- Closes a hand opening in the steel deck of a machine, beside a belt drive that runs at the deck's height. Fitters remove it to change or tension the belt.
- Opening: 92 x 190 mm with 15 mm corners. Its centre is the datum, with y along the 190.
- The deck has M5 threads at x ±35, y ±106.
- A sheet-metal cabinet wall rises from the deck at x = -53 and runs along the whole opening. The other sides are free.
- Fingers and dropped screws must stay out. No load is planned on it.
- Dry hall, feet and cartons nearby, so no sharp corners.
- 300 a year.

A cover that only keeps fingers and screws out can be a flat sheet. It is laser-cut from 2 mm DC01 and painted, with no bends.

The wall sets the width. It stands only 7 mm from the opening's edge, so the cover overlaps by 5 mm and stays 2 mm clear of the wall. The other long side gets the same overlap, and the width is 102 mm. The cover then fits either way round.

Lengthwise there is room, and the threads lie beyond the opening's ends. The cover is 230 mm long, which gives 20 mm of overlap at each end and leaves 9 mm from the screws' centres to the edge. Four 5.5 mm holes take M5 button screws, whose low heads catch less than cap screws would. The corners are rounded to 8 mm.

CAD program (CadQuery, mm):

```python
"""Hatch cover. ."""

import cadquery as cq

CLEAR = {2: 2.4, 2.5: 2.9, 3: 3.4, 4: 4.5, 5: 5.5, 6: 6.6, 8: 9, 10: 11, 12: 13.5}  # ISO 273, medium
HATCH_COVER = (102, 230)
HATCH_SCREWS = (70, 212)
SHEET = 2

result = (
    cq.Workplane("XY")
    .box(*HATCH_COVER, SHEET, centered=(True, True, False))
    .edges("|Z")
    .fillet(8)
    .faces(">Z")
    .workplane(origin=(0, 0, SHEET))
    .rarray(*HATCH_SCREWS, 2, 2)
    .hole(CLEAR[5])
)
```
